Design the fixed core of a tiny outrunner motor that hangs under a plate. Depths are from the plate's underside. Three M1.4 screws come down through the plate on a 6.6 mm circle and reach 1.5 mm deep. Two ball bearings, 1.5 x 4 x 1.2 mm, carry the shaft: the upper one is flush with the plate, and the lower one's outer face is at 6.1 mm, where a shaft flange pushes up on it with 0.93 N of thrust. The wound stator has a 4.84 mm bore, lies from 3.4 to 5.4 mm deep, and is bonded on; its coils begin at 2.7 mm. Knocks reach 11 N, and the motor is open to room air. Yearly need: 80,000.

Bearings and stator must share one axis, so this is a turned part, in 6061-T6 for light weight and easy cutting, anodised afterwards. The flange is 1.6 mm thick, which gives the M1.4 screws their full 1.5 mm of thread and stays 1.1 mm clear of the coils. It is milled to three rounded corners about the screws, since metal between them would only add weight.

The tube is 5.1 mm in diameter down to 3.4 mm, then 4.8 mm: the step sets the stator's height, and 0.02 mm a side is left for the bond. Each end is bored to 4.00 mm; the anodic layer, 0.01 mm thick and half of it growing out of the wall, closes this to the drawn 3.99 mm for a light press on the bearing. The 3.2 mm bore between them leaves 0.4 mm shoulders, so thrust goes from the lower bearing straight into the base.

The part in FreeCAD (millimetres):

```python
"""Motor base. Three-cornered flange on a tube, with a bearing seat in each end and a shoulder for the stator."""

import math
import FreeCAD as App
import Part
from FreeCAD import Vector

MOTOR_PCD = 6.6
BASE_T, BASE_LOBE_R = 1.6, 1.5
TUBE_D, SEAT_D, TUBE_BORE, TUBE_END = 5.1, 4.8, 3.2, -6.1
BEARING_D = 4.0
BEARING_W = 1.2
STATOR_TOP = -3.4
BEARING_PRESS = 0.01
MOTOR_SCREW = (1.4, 0.3, 3.0, 2.3, 0.7)


def polar(radius, angle, z=0.0):
    return Vector(radius * math.cos(math.radians(angle)), radius * math.sin(math.radians(angle)), z)


def base_flange():
    points = [polar(MOTOR_PCD / 2 + 2 * BASE_LOBE_R, 120 * k, -BASE_T) for k in range(3)]
    flange = Part.Face(Part.makePolygon([*points, points[0]])).extrude(Vector(0, 0, BASE_T))
    corners = [e for e in flange.Edges if abs(e.BoundBox.ZLength - BASE_T) < 0.01]
    return flange.makeFillet(BASE_LOBE_R, corners)


tube = Part.makeCylinder(TUBE_D / 2, -STATOR_TOP, Vector(0, 0, STATOR_TOP))
seat = Part.makeCylinder(SEAT_D / 2, -TUBE_END, Vector(0, 0, TUBE_END))
base = base_flange().fuse([tube, seat]).removeSplitter()

base = base.cut(Part.makeCylinder(TUBE_BORE / 2, 2 - TUBE_END, Vector(0, 0, TUBE_END - 1)))
for z in (-BEARING_W, TUBE_END):
    base = base.cut(Part.makeCylinder((BEARING_D - BEARING_PRESS) / 2, BEARING_W, Vector(0, 0, z)))

ends = [
    e for e in base.Edges
    if isinstance(e.Curve, Part.Circle) and e.isClosed() and e.Curve.Radius > TUBE_BORE / 2 + 0.1
    and min(abs(e.Curve.Center.z), abs(e.Curve.Center.z - TUBE_END)) < 0.001
]
base = base.makeChamfer(0.1, ends)

for k in range(3):
    base = base.cut(Part.makeCylinder(MOTOR_SCREW[0] / 2, BASE_T + 2, polar(MOTOR_PCD / 2, 120 * k, -BASE_T - 1)))

result = base
Part.show(result)
```
